Under the robot's hood, valves and electronics stand on a shelf above the traverse motor. It rides on the carriage, which brakes at up to 16 m/s².

Four M5 posts carry it. Take the first as datum; the others are at (170, 0), (0, 138) and (170, 138) mm. On top come:

- the valve manifold, 1.5 kg, centred at (93, 100), M4 at ±74, ±18
- the dump valve, centred at (159, 24), M4 at (-7, -13) and (7, 13) from there
- the vacuum ejector, centred at (65, 5), M4 at ±22 along x
- a circuit board, 90 mm along x and 130 along y, on M3 spacers, centred at (222, 60), at x ±40 and y -60, 0 and 60

All M4 screws are 30 mm long and pass 25 mm of valve body. They must not stick out below, where cables run. The hood leaves x -30 to 300; cables and the arm leave y -20 to 158. It is warm and a little oily. 300 a year.

Less than 3 kg stands on four posts, 0.8 kg of it the shelf itself, and braking pushes each post with 12 N at most, so strength isn't the question. Threads are. The M4 screws reach 5 mm into the shelf, and a 6.35 mm plate gives them full thread and still covers their tips by 1.35 mm.

A flat plate therefore does the whole job, with no nuts underneath. It is cut from 5052-H32, tapped right through and anodised against the oil. There are no bends.

The outline is 290 by 160 mm with 6 mm corners, from x -15 to 275 and y -10 to 150. That carries the feet of every device and stays clear of the hood and the rising cables.

The circuit board hangs out past the posts, up to 97 mm beyond them. It is the lightest thing on the shelf, so it belongs there, and the manifold's screws lie between the posts. Post holes are 5.5 mm, which takes up the posts' tolerance.

The model, in CadQuery:

```python
"""Valve shelf, in the carriage's coordinates: the first post is at (-65, -200), the shelf's top at z = 31.35."""

import cadquery as cq

CLEARANCE = {3: 3.4, 4: 4.5, 5: 5.5, 6: 6.6, 8: 9, 10: 11, 12: 13.5, 16: 17.5}


def grid(xs, ys):
    """Every point with these coordinates."""
    return [(x, y) for x in xs for y in ys]


def both(half, *middles):
    """Two places, one on each side of every middle."""
    return tuple(m + side * half for m in middles or [0] for side in (-1, 1))


GUIDE_TOP = 30  # of the guide's block, over its rail's base
RAIL_Z = 710
ARM_Z = 830
PLATE_BOTTOM = RAIL_Z + GUIDE_TOP - ARM_Z
PLATE_TOP = PLATE_BOTTOM + 20
SHELF_X, SHELF_Y, SHELF_T, POST_H = (-80, 210), (-210, -50), 6.35, 95
SHELF_Z = PLATE_TOP + POST_H + SHELF_T
SHELF_SCREWS = grid((-65, 105), (-200, -62))
MANIFOLD = (28, -100)
MANIFOLD_INLET = (66, -38, 12)
MANIFOLD_SCREWS = grid(both(74, MANIFOLD[0]), both(18, MANIFOLD[1]))
DUMP_VALVE = (MANIFOLD[0] + MANIFOLD_INLET[0], MANIFOLD[1] - 76)
DUMP_SCREWS = [(DUMP_VALVE[0] + x, DUMP_VALVE[1] + y) for x, y in [(-7, -13), (7, 13)]]
EJECTOR = (0, -195)
EJECTOR_SCREWS = grid(both(22, EJECTOR[0]), [EJECTOR[1]])
BOARD = (157, -140)  # I/O
BOARD_HOLES = grid(both(40, BOARD[0]), [BOARD[1] + y for y in (-60, 0, 60)])

result = (
    cq.Workplane("XY", origin=(SHELF_X[0], SHELF_Y[0], SHELF_Z - SHELF_T))
    .box(SHELF_X[1] - SHELF_X[0], SHELF_Y[1] - SHELF_Y[0], SHELF_T, centered=False)
    .edges("|Z")
    .fillet(6)
    .faces(">Z")
    .workplane(origin=(0, 0, SHELF_Z))
    .pushPoints(SHELF_SCREWS)
    .hole(CLEARANCE[5])
    .pushPoints(MANIFOLD_SCREWS + DUMP_SCREWS + EJECTOR_SCREWS)
    .hole(4)
    .pushPoints(BOARD_HOLES)
    .hole(3)
)
```
